Both ends of a keyed shaft carry an aluminium hub that must be drawn hard against its shoulder. This part passes the screw's pull to the hub.

- One hub has a 30 mm bore and is 66 mm across; the other has a 25 mm bore and is 54 mm across. An 8 mm wide keyway runs right through each. The same part must serve both.
- Each shaft end lies 1 mm below its hub's face and has a central M8 thread.
- Screw tension about 15 kN.
- At one end a moving cable carrier passes close by: nothing, screw head included, may stand more than 8 mm off the hub.
- Oily air.
- Two per machine, 1,200 a year.

The larger bore sets the diameter. At 38 mm, with 1 mm chamfers, the washer bears on a ring from 30 to 36 mm, about 285 mm² without the keyway. The screw's 15 kN gives about 53 MPa there, which a cast aluminium hub stands. On the smaller bore the ring is wider still.

The washer spans the bore like a lid, so it is 6 mm thick steel and not a standard punched washer. That thickness also hides a countersunk M8 head: the cone opens to 18 mm and is 4.5 deep, over a 9 mm hole. The head ends flush, so the whole joint stands 6 mm off the hub and the cable carrier passes.

It is turned, countersunk and parted from C45 bar in one chucking, then blackened.

The part in CadQuery (millimetres):

```python
"""End washer."""

import cadquery as cq

CLEAR = {3: 3.4, 4: 4.5, 5: 5.5, 6: 6.6, 8: 9, 10: 11}
END_WASHER = 38, 6


def make_end_washer():
    return (
        cq.Workplane("XY")
        .circle(END_WASHER[0] / 2)
        .extrude(END_WASHER[1])
        .faces("<Z or >Z")
        .edges()
        .chamfer(1)
        .faces(">Z")
        .workplane(origin=(0, 0, END_WASHER[1]))
        .cskHole(CLEAR[8], CLEAR[8] + 2 * 4.5, 90)
    )


result = make_end_washer()
```
